A holding magnet swings up on a 5 mm steel pin; this part carries the pin on the housing's front wall. Datum: the middle of the pin's axis. x runs along the pin, y away from the wall, z up, in mm.

- Wall: its inner face is at y −6. Two 4.5 mm holes for M4 screws from outside, at x ±7, z −11.6.
- Magnet yoke: fixed to the pin, with a 28.3 mm gap for your part. The gap's rear face and the magnets start at y 6. The yoke swings up 23 degrees.
- Housing floor: z −18.6. Roof: z 20.4.

With the magnet down, 130 N pull the pin toward the floor. The part stands in the magnet's field and must not divert it. It runs without lubrication. 300 are needed a year.

Steel would lead flux past the work and run badly on a dry steel pin. Brass C360 avoids both, so the bore itself is the bearing.

The part is a plain milled block, 28 mm wide, which leaves 0.3 mm in the yoke's gap. It is 10 mm deep, from the wall to y 4. Its top at z 4.5 keeps clear of the gap's rear face as the yoke tilts: in that direction the corner reaches 4 cos 23° + 4.5 sin 23° = 5.4 mm, against 6. Downward it goes to z −18, for a long foot on the wall below the pin.

The bore is reamed to 5.03 mm in the same set-up as the outline. 130 N over 5 x 28 mm is 0.9 MPa. Two M4 threads run through the full 10 mm.

CAD program (FreeCAD, mm):

```python
"""Hinge seat."""

import FreeCAD as App
import Part
from FreeCAD import Vector

PX = Vector(1, 0, 0)
PY = Vector(0, 1, 0)
BOTH = (-1, 1)

MAGNET_BAY_Y = (-31, 25)
MAGNET_X, HINGE_Y, HINGE_Z = 5, -25, 26.6  # magnet release
SEAT_SCREWS = [(MAGNET_X + s * 7, 15) for s in BOTH]
SEAT_W, SEAT_REAR, SEAT_TOP, SEAT_DROP = 28, 4, 4.5, 18
SEAT_FACE = MAGNET_BAY_Y[0] - HINGE_Y
PIN_D, PIN_LEAD = 5.03, 0.3  # lead: chamfer at the mouth
SCREW_D = 4

seat = Part.makeBox(
    SEAT_W, SEAT_REAR - SEAT_FACE, SEAT_DROP + SEAT_TOP,
    Vector(-SEAT_W / 2, SEAT_FACE, -SEAT_DROP),
)

# hinge pin
mouth = Vector(-SEAT_W / 2, 0, 0)
seat = seat.cut(Part.makeCylinder(PIN_D / 2, SEAT_W, mouth, PX))
seat = seat.cut(Part.makeCone(PIN_D / 2 + PIN_LEAD, PIN_D / 2, PIN_LEAD, mouth, PX))

# screws
for x, z in SEAT_SCREWS:
    point = Vector(x - MAGNET_X, SEAT_FACE, z - HINGE_Z)
    seat = seat.cut(Part.makeCylinder(SCREW_D / 2, SEAT_REAR - SEAT_FACE, point, PY))

result = seat
Part.show(result)
```
